- The swivelling carrier of a robot vacuum's front wheel.
- Datum: the swivel axis and the floor.
- Wheel: 16 mm across, 14 mm wide, its axis 9 mm behind the swivel and 8 mm up, on a steel pin 3 x 22 mm.
- Stem: 4 mm steel, knurled, from height 18.7 up to a collar whose underside is at 24.8.
- It turns endlessly in a round socket at least 42.6 mm across, with its roof at 27 mm. The robot's underside is at 10 mm.
- Load: up to 28 N upward and 14 N sideways when the robot comes off a sill. Sill edges also strike the body itself, from any direction.
- Hair and grit. The wheel must come out for cleaning.
- 60,000 a year.

A round bowl 36 mm across keeps the same gap of about 3 mm to its socket whichever way it points. Its underside is 5 mm above the floor, with radii of 6 mm, so a sill edge from the front or the side slides under the bowl and lifts the nose before it reaches the small wheel. From straight behind it meets the wheel first: the pocket is open there, and the wheel stands out 17 mm from the swivel, the bowl's edges beside it only 16.3 mm. An edge 8 mm high or more then stops the wheel until the carrier has swung round.

The wheel's pocket is 15 mm wide, 0.5 mm clear on each side, and 1.2 mm clear above. The pin goes up into slots that open downward and narrow from 3.1 to 2.92 mm. They grip it lightly, and the floor's load pushes it further home. Solid cheeks back the slots.

An 8 mm boss with a 3.94 mm bore, 6.4 mm deep, holds the stem. ABS is injection moulded with the pocket drawn from below and the hollow from above, which keeps the outer walls near 1.8 mm.

The part in CadQuery (millimetres):

```python
"""Caster body."""

import math
import cadquery as cq

DRAFT = 0.6
CASTER_R = 18
CASTER_TRAIL = 9
CASTER_WHEEL_R = 8
CASTER_WHEEL_W = 14
STEM_D = 4
STEM_SEAT = 26


def lean_over(height):
    return height * math.tan(math.radians(DRAFT))


def rect(x0, x1, y0, y1, r=0):
    sketch = cq.Sketch().push([((x0 + x1) / 2, (y0 + y1) / 2)]).rect(x1 - x0, y1 - y0).reset()
    return sketch.vertices().fillet(r).reset() if r else sketch


def prism(shape, height):
    """The outline at the ground, its sides leaning in toward the top."""
    return cq.Workplane("XY").placeSketch(shape).extrude(height, taper=DRAFT)


def turned(profile, r=0):
    """A profile of radii and heights, revolved about an upright axis; r rounds its middle corners."""
    sketch = cq.Sketch().polygon([*profile, profile[0]])
    if r:
        sketch = sketch.vertices("not (<X or >X)").fillet(r).reset()
    return cq.Workplane("XZ").placeSketch(sketch).revolve(360, (0, 0, 0), (0, 1, 0))


def post(d, root, tip):
    """A drafted boss or core, d across at its tip."""
    return turned([(0, root), (d / 2 + lean_over(tip - root), root), (d / 2, tip), (0, tip)])


half, top, roof = CASTER_WHEEL_W / 2 + 0.5, STEM_SEAT - 1.2, 17.2


def pocket(k):
    return rect(-25, CASTER_WHEEL_R - CASTER_TRAIL + 0.9 + k, -half - k, half + k, 1)


body = turned([(0, 5), (11, 5), (CASTER_R - 0.15, 11), (CASTER_R, top - 1), (0, top - 1)], 6)
room = turned([(0, 6.8), (10.4, 6.8), (CASTER_R - 1.9, 12), (CASTER_R - 1.7, 30), (0, 30)], 4)
cheeks = prism(rect(-CASTER_TRAIL - 3.2, -CASTER_TRAIL + 3.2, -16, 16), 11.4)
body = body.cut(room.cut(prism(pocket(1.7), roof + 1.7)).cut(cheeks))

# the stem's boss, and the half post that carries it behind the wheel
half_post = post(8, 5.5, 18).intersect(
    cq.Workplane("XY").box(9.4, 20, 30, centered=(False, True, False)).translate((0.6, 0, 0))
)
body = body.union(post(8, 17.5, top)).union(half_post)

# the inside corners round the boss and along the wall, above the wheel
body = body.edges(cq.selectors.BoxSelector((-17, -4, roof + 0.8), (2, 4, roof + 1.8))).fillet(0.8)

slot = (
    cq.Workplane("XZ")
    .moveTo(-CASTER_TRAIL - 1.7, 0)
    .lineTo(-CASTER_TRAIL + 1.7, 0)
    .lineTo(-CASTER_TRAIL + 1.46, CASTER_WHEEL_R)
    .threePointArc((-CASTER_TRAIL, CASTER_WHEEL_R + 1.46), (-CASTER_TRAIL - 1.46, CASTER_WHEEL_R))
    .close()
    .extrude(11.2, both=True)
)
wheel_room = prism(pocket(0), roof).faces(">Z").edges().fillet(0.8)
pin = cq.Workplane("XY", origin=(0, 0, 18.4)).circle((STEM_D - 0.06) / 2).extrude(30 - 18.4)
body = body.cut(wheel_room).cut(slot).cut(pin)

result = body
```
